A walking humanoid, 1.7 m tall, needs a cover that makes its metal foot look like a woman's shoe. Take the floor point under the ankle as datum. The foot plate's top is 15 mm up; the plate is 80 wide and runs from 156 ahead to 81 behind. It has M3 threads 58 ahead, 20 to each side, and 2 ahead, 22 to each side. An amplifier stands on it, 30 wide, 20 long and 8 high, with its middle 70 ahead. A 6 mm rubber sole carries the weight and will follow your outline. Between sole and plate lie four force sensors, 20 across and 1 thick, two of them under the heel. The robot weighs 56 kg and balances by them, so nothing else may press on the sole. The ankle pivots 58 mm up, pitching 30° and rolling 15° each way, under a shin cover that ends 81 mm up, where it reaches 48 ahead and about 34 to each side. Two push rods come down to the heel, 20 mm to each side, 65 behind and 40 up. The feet stand 242 mm apart. The cover meets only knocks and scuffs indoors. 40 a year, for left and right feet.

The sole and plate carry the robot, so this is only a skin: 2.5 mm of sintered PA12, thinning to 2.1 mm at the sides of the heel, painted white. Forty a year don't justify a mould.

I make the shape symmetrical, so one piece fits both feet. It is about 262 mm long and 98 mm wide at the ball of the foot, which covers the plate all round.

The top stays open for ankle and rods. Its rim drops to about 38 mm just behind the ankle and rises to about 52 mm at the heel. From 64 to 34 mm ahead of the ankle it lies at 44 mm over the full width, which also gives a driver access.

The rim is that low in front to clear the shin cover. If there were only a 50 mm wide throat, the corners beside it would just pass the cover's edge with the toes 30° up; with 15° of roll as well, they would run about 7 mm past it and hit. Even a square corner of the cover, 48 ahead, 34 to the side and 23 above the ankle, stays above the 44 mm rim: the pitch takes it 4 mm below the ankle and the roll another 9, so to 58 - 4 - 9 = 45 mm. The cover's front then passes the edge of the instep with about 4 mm to spare.

Four flat tabs, 4 mm thick, reach in from the side walls and lie on the plate for upright M3 screws. The front pair end 16 mm from the middle; if they were 1 mm longer, they would touch the amplifier's sides, and the shoe could jam there.

The lower edge ends at 9 mm, 3 mm above the sole, so the shoe never touches the floor. A gap of 0.2 mm would do for that, but not for the sensors. When the robot stands on one heel, two sensors carry 550 N, or 0.9 MPa each, and medium rubber (about 8 MPa in so thin a layer) gives about 0.7 mm under them. They sit only 15 mm to each side, so when the weight shifts onto one of them, that one sinks 1.3 mm and the shoe's edge, 39 mm out, about 2.4 mm. With the small gap, the shoe would then press on the sole and take weight off the sensors; with 3 mm, about 0.6 mm stays open. The lowest 2 mm of the plate's edge are uncovered, but lie some 5 mm back in the shadow.

The part in CadQuery (millimetres):

```python
"""Shoe. About the floor under the ankle."""

import math
import cadquery as cq

CLEAR = {2: 2.4, 2.5: 2.9, 3: 3.4, 4: 4.5, 5: 5.5, 6: 6.6}  # clearance holes
PLATE_T = 8
SOLE_T = 6
SENSOR_T = 1
SHOE_FIX = ((-20, -58), (20, -58), (-22, -2), (22, -2))
FOOT_Z = SOLE_T + SENSOR_T
WALL = 2.5
SOLE_GAP = 3  # between sole and shoe, whose edge sinks up to 2.4 as the rubber gives
SCRIBE = (1, 0.6)  # width and depth of a panel line
FAR = 400
TAB_T = 4
TAB_END = 4  # the tabs end this far past their screws' middles, so that the front ones clear the amplifier by 1


def symmetric(*rows):
    return [(z, -half, half, *rest) for z, half, *rest in rows]


def even_rows(rows, step):
    """Rows at even steps, on curves that pass through the given ones and never overshoot them."""
    runs = [math.hypot(b[0] - a[0], sum(abs(v - u) for u, v in zip(a[1:5], b[1:5])) / 4) for a, b in zip(rows, rows[1:])]
    rates = [[(v - u) / h for u, v in zip(a, b)] for a, b, h in zip(rows, rows[1:], runs)]
    slopes = [rates[0], *([2 * p * q / (p + q) if p * q > 0 else 0 for p, q in zip(a, b)] for a, b in zip(rates, rates[1:])), rates[-1]]
    starts = [sum(runs[:i]) for i in range(len(runs) + 1)]
    count, out = max(round(sum(runs) / step), 3), []
    for i in range(count + 1):
        at = i * starts[-1] / count
        k = min(sum(start <= at for start in starts) - 1, len(runs) - 1)
        t, h = (at - starts[k]) / runs[k], runs[k]
        out.append([(1 + 2 * t) * (1 - t) ** 2 * a + t * (1 - t) ** 2 * h * p + t * t * (3 - 2 * t) * b + t * t * (t - 1) * h * q
                    for a, b, p, q in zip(rows[k], rows[k + 1], slopes[k], slopes[k + 1])])
    return out


def inset_rows(rows, inset):
    """The rows of the surface that lies inset under the skin; it runs a little past the skin's open ends."""
    out, end = [], len(rows) - 1
    for k, row in enumerate(rows):
        below, above = rows[max(k - 1, 0)], rows[min(k + 1, end)]
        flares = [s * (above[i] - below[i]) / (above[0] - below[0]) for i, s in zip(range(1, 5), (-1, 1, -1, 1))]
        rise = inset * math.sin(math.atan(sum(flares) / 4))
        if k in (0, end):
            rise = inset * (0.2 if k else -0.2)
        edges = [row[i] + s * (flare * rise - inset * math.hypot(1, flare)) for i, s, flare in zip(range(1, 5), (-1, 1, -1, 1), flares)]
        out.append((row[0] + rise, *edges, *row[5:]))
    return out


def last(x, y):
    """A shoe is widest at the ball of the foot."""
    return x * (0.84 + 0.2 * math.exp(-((y + 122) / 75) ** 2)), y


def oval_point(row, angle):
    z, x0, x1, y0, y1, front_power, back_power = row
    across, ahead = math.sin(angle), math.cos(angle)
    power = front_power if ahead > 0 else back_power
    reach = (abs(across) ** power + abs(ahead) ** power) ** (-1 / power)
    x, y = (x0 + x1 + (x1 - x0) * reach * across) / 2, (y0 + y1 - (y1 - y0) * reach * ahead) / 2
    return cq.Vector(*last(x, y), z)


def oval_section(row, points=12):
    count = 4 * points
    spots = [oval_point(row, math.pi * (2 * k / count - 1) + 0.1) for k in range(count)]
    edge = cq.Edge.makeSpline(spots, periodic=True, parameters=[float(k) for k in range(count + 1)])
    return cq.Wire.assembleEdges([edge])


def body(rows, inset=0):
    sections = [oval_section(row) for row in inset_rows(even_rows(rows, 9), inset)]
    return cq.Workplane(obj=cq.Solid.makeLoft(sections))


def from_side(points):
    """The prism along x through an outline of (y, z)."""
    return cq.Workplane("YZ").polyline(points).close().extrude(FAR, both=True)


def stroke(path, width):
    """The outline of a line of that width."""
    spots = [cq.Vector(*p) for p in path]
    ways = [(b - a).normalized() for a, b in zip(spots, spots[1:])]
    mitres = [(a + b).cross(cq.Vector(0, 0, 1)) * (width / 2 / (1 + a.dot(b))) for a, b in zip(ways[:1] + ways, ways + ways[-1:])]
    return [(p + m).toTuple()[:2] for p, m in zip(spots, mitres)] + [(p - m).toTuple()[:2] for p, m in zip(spots[::-1], mitres[::-1])]


SHOE = symmetric((4, 49, -168, 92, 2.7, 5), (16, 50, -169, 93, 2.7, 5), (30, 49, -162, 93, 2.6, 5), (42, 47, -138, 92, 2.6, 5), (51, 46, -98, 91, 2.8, 4.5), (58, 45, -52, 90, 3, 4))
SHOE_RIM = [(-64, 70), (-64, 44), (-34, 44), (20, 38), (60, 52), (FAR, 56), (FAR, 70)]  # low in front, where the shin cover comes down
SHOE_LINE = [(-58, 52), (-88, 35), (-78, 5)]

bottom = SOLE_T + SOLE_GAP
shoe = (
    body(SHOE)
    .cut(body(SHOE, WALL))
    .intersect(cq.Workplane(origin=(0, 0, bottom)).rect(2 * FAR, 2 * FAR).extrude(57 - bottom))
    .cut(from_side(SHOE_RIM))
)

# Panel lines.
shoe = shoe.cut(from_side(stroke(SHOE_LINE, SCRIBE[0])).cut(body(SHOE, SCRIBE[1])))

# Flat tabs from the wall that lie on the frame, for upright screws.
tab_z = FOOT_Z + PLATE_T
tab_limit = body(SHOE, 1)
for x, y in SHOE_FIX:
    middle = x + math.copysign(FAR / 4 - TAB_END, x)
    tab = cq.Workplane(origin=(middle, y, tab_z)).box(FAR / 2, 12, TAB_T, centered=(True, True, False))
    shoe = shoe.union(tab.intersect(tab_limit))
shoe = shoe.cut(cq.Workplane(origin=(0, 0, tab_z)).pushPoints(SHOE_FIX).circle(CLEAR[3] / 2).extrude(TAB_T))

result = shoe
```
